An encoder rides on the end of a motor shaft, on its own small bearings. Its body must not turn, yet it has to follow the shaft's run-out of about 0.035 mm and a little end float without loading those bearings. Design the link between encoder body and motor case.

Datum: the front face of the encoder body, rearward positive, shaft axis at the centre.

- Encoder: 48 mm diameter, with M3 threads in two side pads, faces at y = ±25.2, 5.6 mm behind the datum.
- Case: two posts at x = ±33, 8 mm across, with M3 threads; tops 4.6 mm behind the datum.
- A 12 mm shaft passes through the middle. The case wall is 4.9 mm in front of the datum.

Any twist shows directly as position error. Air around it may exceed 100 °C. 4,000 a year.

The link must be stiff in twist and soft in every other direction, which suits thin sheet bent into legs at right angles. I use 0.46 mm stainless 301 spring strip, laser-cut as a cross and given six bends.

A flat ring, 46 mm outside with a 24 mm hole, lies in front of the encoder and flexes for end float. Two legs rise to the posts and give along x; two rise to the encoder's pads and give along y. All are 18 mm wide, so each is stiff in its own plane and resists rotation. Bends have a 1.9 mm inner radius.

Across the shaft I estimate 400 to 500 N/mm, under 20 N at 0.035 mm of run-out; this needs testing.

The legs to the posts stand at x = 25.8, 1.8 mm clear of the encoder. Their feet have slots with 1 mm of extra length, so tightening the screws puts no strain in.

The model, in CadQuery:

```python
"""Encoder flexure. Stiff in torsion. Its ring takes up end float; two legs go to the posts of the case and give along x, two go to the encoder and give along y. z = 0 is the front of its ring, 2.9 mm in front of the encoder's front face. POST_TOP and FLEXURE_Z count from a plane of the case 8.9 mm in front of that face."""

import cadquery as cq

CAP_AT = 160.5
CLEAR_M3 = 3.4
POST_X = 33
POST_TOP = 13.5
ENCODER_AT = CAP_AT + 8.9
ENCODER_PAD_Y = 25.2
ENCODER_PAD_Z = 5.6
FLEXURE_T, FLEXURE_W, FLEXURE_R, FLEXURE_Z = 0.46, 18, 1.9, 6
FLEXURE_RING_D, FLEXURE_HOLE, FLEXURE_LEG_X, FLEXURE_TIP_X, FLEXURE_SLOT = 46, 24, 25.8, 38, 1
FLEXURE_EYE = ENCODER_AT + ENCODER_PAD_Z - CAP_AT - FLEXURE_Z
FLEXURE_LEG_H = FLEXURE_EYE + 4

rise, t = POST_TOP - FLEXURE_Z, FLEXURE_T
inner, outer = FLEXURE_R, FLEXURE_R + t  # radii of the bends

to_cap = (
    cq.Workplane("XZ")
    .lineTo(FLEXURE_LEG_X + t - outer, 0)
    .tangentArcPoint((outer, outer))
    .lineTo(FLEXURE_LEG_X + t, rise - inner)
    .tangentArcPoint((inner, inner))
    .lineTo(FLEXURE_TIP_X, rise)
    .lineTo(FLEXURE_TIP_X, rise + t)
    .lineTo(FLEXURE_LEG_X + outer, rise + t)
    .tangentArcPoint((-outer, -outer))
    .lineTo(FLEXURE_LEG_X, t + inner)
    .tangentArcPoint((-inner, -inner))
    .lineTo(0, t)
    .close()
    .extrude(FLEXURE_W / 2, both=True)
    .mirror("YZ", union=True)
)
to_encoder = (
    cq.Workplane("YZ")
    .lineTo(ENCODER_PAD_Y + t - outer, 0)
    .tangentArcPoint((outer, outer))
    .lineTo(ENCODER_PAD_Y + t, FLEXURE_LEG_H)
    .lineTo(ENCODER_PAD_Y, FLEXURE_LEG_H)
    .lineTo(ENCODER_PAD_Y, t + inner)
    .tangentArcPoint((-inner, -inner))
    .lineTo(0, t)
    .close()
    .extrude(FLEXURE_W / 2, both=True)
    .mirror("XZ", union=True)
)
ring = cq.Workplane("XY").circle(FLEXURE_RING_D / 2).extrude(t)
ring_hole = cq.Workplane("XY").circle(FLEXURE_HOLE / 2).extrude(t)
eyes = (
    cq.Workplane("XZ", origin=(0, 0, FLEXURE_EYE))
    .circle(CLEAR_M3 / 2)
    .extrude(ENCODER_PAD_Y + 2 * t, both=True)
)
# slots, so that it is screwed down without strain
slots = (
    cq.Workplane("XY", origin=(0, 0, rise))
    .pushPoints([(POST_X, 0), (-POST_X, 0)])
    .slot2D(FLEXURE_SLOT + CLEAR_M3, CLEAR_M3)
    .extrude(t)
)

result = to_cap.union(to_encoder).union(ring).cut(ring_hole).cut(eyes).cut(slots)
```
